Design the holder for the servo that drives a small robot's claw; 10 are needed a year. Measure from the servo's output axis and from the outer face of the gear housing's wall. The servo's case is 22.8 × 12.2 mm and stands upright, with its one ear downward. The ear's face is 14.1 mm out and its hole 8.6 mm below the axis, for a 2.2 × 9.5 mm tapping screw. The wall has two sockets, 3.4 × 4.4 mm and 3.2 mm deep, 7.6 mm fore and aft and 16.5 mm below the axis. A chassis strut stands 20.3 mm out, with a screw 2.8 mm forward and 16 mm down. Just outside the wall a claw plate swings, down to 13 mm below the axis. Another servo lies 21.9 mm below. A shaft 16 mm below the axis must be pushed out for service. The servo stalls at 0.08 N m.

The claw plate needs the space beside the wall, so the cradle stands 8.8 mm off it on two low beams, 4.4 × 5.4 mm, whose tops are 13.8 mm below the axis. At stall each beam carries 0.08 / 0.0152 = 5.3 N. Pocket, beams and tenons come out in one piece when printed in PA12 powder.

The tenons are 2.6 × 3.6 mm, which leaves 0.4 mm of glue all round. The servo's own shaft can then set the alignment while the epoxy hardens. The pocket is 12.6 mm wide, and a recess seats the ear.

Behind the ear only 5.3 mm of body remains, so a boss 4.6 mm across adds 2.5 mm and the screw gets 7 mm of grip. The outer face lies on the strut and has a 1.7 mm pilot hole for its screw. A 2.5 mm hole passes right through, opposite the lower shaft, for a drift pin.

The model, in CadQuery:

```python
"""Servo cradle, placed as in the robot: x forward, y outward, z up. The servo's output axis is at x = 10, z = 28, and the wall's outer face at y = 12.7."""

import cadquery as cq

SLIP = 0.2  # clearance of printed and laser-cut fits
SERVO_L, SERVO_W = 22.8, 12.2
SERVO_AXIS = 6.1  # output from the nearer end
EAR_L = 4.75
EAR_T = 2.5
EAR_AT = 8.6
CLAW_SERVO_Y = 29.3
TAPPER_L = 9.5
TAPPER_PILOT = 1.7
SHEET = 1
BEND_R = SHEET
STRUT_Y = 32
STRUT_SCREW = (12.8, 12)
MODULE = 1
PINION_TEETH, GEAR_TEETH = 8, 24
CENTRES = MODULE * (PINION_TEETH + GEAR_TEETH) / 2
CRANK_AT = (10, 28)
LAY_AT = (CRANK_AT[0], CRANK_AT[1] - CENTRES)
WALL_OUT = 12.7
ROOF = SERVO_W / 2 + SLIP  # underside of what bridges the drive servos
TENON, TENON_L = (2.6, 3.6), 3
FRONT_TENON, BACK_TENON = (17.6, 11.5), (2.4, 11.5)
BEAM = (4.4, 5.4)  # carries the cradle
CRADLE_IN, CRADLE_BACK, CRADLE_FRONT = 21.5, 0.2, 20
CRADLE_BACK_TOP, CRADLE_FRONT_TOP, CRADLE_FRONT_IN = 36, 30, 28.5
EAR_BOSS_D, EAR_BOSS_Y = 4.6, 19
DRIFT_AT, DRIFT_D = (LAY_AT[0] - 1, LAY_AT[1]), 2.5  # a pin through here pushes the lay shaft out


def upright(y):
    """A sketch plane in (forward, up); what is extruded from it grows to the right."""
    return cq.Workplane("XZ", origin=(0, y, 0))


out, seat, ear_screw = STRUT_Y + BEND_R, CRANK_AT[1] - SERVO_AXIS - SLIP, (CRANK_AT[0], CRANK_AT[1] - EAR_AT)
servo = cq.Workplane("XY").box(SERVO_W + 2 * SLIP, out, SERVO_L, centered=(True, False, False))
front = cq.Workplane("XY").box(CRADLE_FRONT, CRADLE_FRONT_IN - CRADLE_IN, SERVO_L, centered=False)

cradle = (
    upright(out)
    .polyline([
        (CRADLE_BACK, ROOF),
        (CRADLE_FRONT, ROOF),
        (CRADLE_FRONT, CRADLE_FRONT_TOP),
        (CRANK_AT[0], CRADLE_FRONT_TOP),
        (CRANK_AT[0], CRADLE_BACK_TOP),
        (CRADLE_BACK, CRADLE_BACK_TOP),
    ])
    .close()
    .extrude(out - CRADLE_IN)
    .cut(servo.translate((CRANK_AT[0], CRADLE_IN, seat)))
    .cut(front.translate((CRANK_AT[0], CRADLE_IN, seat)))
    .cut(servo.translate((CRANK_AT[0], CLAW_SERVO_Y - EAR_T, seat - EAR_L)))  # the ear seats here
)

tenons = [FRONT_TENON, BACK_TENON]
cradle = (
    cradle
    .union(upright(CRADLE_IN).pushPoints(tenons).rect(*BEAM).extrude(CRADLE_IN - WALL_OUT))
    .union(upright(WALL_OUT).pushPoints(tenons).rect(*TENON).extrude(TENON_L, both=True))
    .union(upright(CRADLE_IN).pushPoints([ear_screw]).circle(EAR_BOSS_D / 2).extrude(CRADLE_IN - EAR_BOSS_Y))
)

cradle = (
    cradle
    .cut(upright(CLAW_SERVO_Y - EAR_T).pushPoints([ear_screw]).circle(TAPPER_PILOT / 2).extrude(TAPPER_L))
    .cut(upright(out).pushPoints([STRUT_SCREW]).circle(TAPPER_PILOT / 2).extrude(TAPPER_L))
    .cut(upright(out).pushPoints([DRIFT_AT]).circle(DRIFT_D / 2).extrude(out - CRADLE_IN))
)

result = cradle
```
